- Takes 0.036 N·m from one gear to the next in a servo, at up to 550 rpm.
- Datum: axis, z 0 at its lower end.
- It turns on a fixed 1.2 mm steel pin, which rises from a post 3 mm across. The post's top, z 3.1, carries the gear. A fixed hood, 6.2 mm across, surrounds the post's foot up to z 1.1.
- Driven by: 10 teeth, module 0.3, 20°, shift +0.4, centres 9.0, z -0.5 to 1.9; reduction 5.
- Drives: 35 teeth, module 0.4, 25°, shift -0.25, centres 9.0, z 6.8 to 9.4; reduction 3.5.
- A pinion 6.9 mm across turns 9.0 mm away, z 1.9 to 6.8. Another wheel passes 0.5 mm below z 0.
- Limits: fixed boss at z 9.6 above; side walls 7.8 mm from the axis.
- Greased; 300,000 a year.

Something fixed stands where the hub would be, so the gear becomes a cup. Its 6.9 mm hollow clears the hood by 0.35 mm all round, and its roof rests on the post at z 3.1. The cup is 9.1 mm outside, which clears the neighbouring pinion by 1 mm.

The wheel at the rim has 50 teeth, 1.5 mm thick and 15.4 mm across, just inside the walls. The small pinion sits at the top, 10 teeth on a 5.3 mm neck, so that the torque passes from cup to pinion without a sharp step.

Acetal runs directly on the pin. The bore is 1.22 mm and guides the gear over 6.0 mm above its lead-in, enough to keep the wide wheel from wobbling. It is injection moulded. The gates lie in a pocket 0.3 mm deep on the underside, so their stubs cannot touch the wheel passing below.

CAD program (CadQuery, mm):

```python
"""Second gear."""

from math import acos, cos, pi, radians, sin, tan
import cadquery as cq

WALL = 1.2
ROOT_R = 0.3
LEAD_IN = 0.3
MESHES = [(0.3, 9, 50, 0.4, 20), (0.3, 10, 50, 0.4, 20), (0.4, 10, 35, 0.25, 25), (0.475, 12, 34, 0.25, 25)]
BACKLASH = (0.05, 0.05, 0.02, 0.01)
GEAR_TOP_Z = 33.3
FACES = (1.2, 1.5, 2.6, 4.4)
SECOND_Z = 23.9
CUP_BORE, CUP_D, CUP_EDGE_R, CUP_ROOF_Z, NECK_D, NECK_TOP_Z = 6.9, 9.1, 0.8, 27.0, 5.3, 30.2
GATE_SINK, GATE_POCKET_D = 0.3, 11.0
PIN_BORE = 1.22


def down(z):
    """The plane at z, seen from below: y runs the other way."""
    return cq.Plane(origin=(0, 0, z), xDir=(1, 0, 0), normal=(0, 0, -1))


def rim(shape, z, radius):
    """The round edges of this radius about the axis at level z."""
    return [e for e in shape.edges("%CIRCLE").vals() if abs(e.radius() - radius) < 0.02 and abs(e.Center().z - z) < 0.01]


def teeth(module, count, shift, pressure_angle, backlash, phase):
    """An involute gear's outline with round roots; a tooth is centred at the angle phase."""
    angle, pitch_r = radians(pressure_angle), module * count / 2
    base_r, tip_r, root_r = pitch_r * cos(angle), pitch_r + module * (1 + shift), pitch_r - module * (1.25 - shift)
    thick = module * (pi / 2 + 2 * shift * tan(angle)) - backlash

    def half(r):
        roll = acos(min(base_r / r, 1))
        return thick / (2 * pitch_r) + tan(angle) - angle - tan(roll) + roll

    def at(r, a):
        return (r * cos(a), r * sin(a))

    foot_r = root_r + module / 4
    start_r = max(base_r, foot_r)
    radii = [start_r + (tip_r - start_r) * (k / 4) ** 1.5 for k in range(5)]
    step = 2 * pi / count
    outline = cq.Workplane("XY").moveTo(*at(foot_r, radians(phase) - half(start_r)))
    for k in range(count):
        mid = radians(phase) + k * step
        if foot_r < base_r:
            outline = outline.lineTo(*at(base_r, mid - half(base_r)))
        outline = (
            outline.spline([at(r, mid - half(r)) for r in radii[1:]], includeCurrent=True)
            .threePointArc(at(tip_r, mid), at(tip_r, mid + half(tip_r)))
            .spline([at(r, mid + half(r)) for r in radii[-2::-1]], includeCurrent=True)
        )
        if foot_r < base_r:
            outline = outline.lineTo(*at(foot_r, mid + half(base_r)))
        outline = outline.threePointArc(at(root_r, mid + step / 2), at(foot_r, mid + step - half(start_r)))
    return outline.close()


def pinion_teeth(stage):
    """The pinion of a mesh; a tooth points along +x."""
    module, count, _, shift, pressure_angle = MESHES[stage]
    return teeth(module, count, shift, pressure_angle, 0, 0)


def wheel_teeth(stage, toward):
    """The wheel of a mesh, with a gap at the angle where its pinion stands; it carries the backlash."""
    module, _, count, shift, pressure_angle = MESHES[stage]
    return teeth(module, count, -shift, pressure_angle, BACKLASH[stage], toward + 180 / count)


# A cup over the hood, on the end pin
height, roof = GEAR_TOP_Z - SECOND_Z, CUP_ROOF_Z - SECOND_Z
cup = cq.Workplane("XY").circle(CUP_D / 2).extrude(roof + WALL).faces(">Z").edges().fillet(CUP_EDGE_R)
neck = cq.Workplane("XY").circle(NECK_D / 2).extrude(NECK_TOP_Z - SECOND_Z)
gear = (
    wheel_teeth(1, 0).extrude(FACES[1])
    .union(cup)
    .union(neck)
    .union(pinion_teeth(2).extrude(height))
    .cut(cq.Workplane("XY").circle(CUP_BORE / 2).extrude(roof))
    .cut(cq.Workplane("XY").circle(GATE_POCKET_D / 2).extrude(GATE_SINK))
)
corners = rim(gear, roof, CUP_BORE / 2) + rim(gear, FACES[1], CUP_D / 2) + rim(gear, roof + WALL, NECK_D / 2)
gear = gear.newObject(corners).fillet(ROOT_R)
gear = gear.copyWorkplane(cq.Workplane(down(roof))).cskHole(PIN_BORE, PIN_BORE + 2 * LEAD_IN, 90, height)

result = gear
```
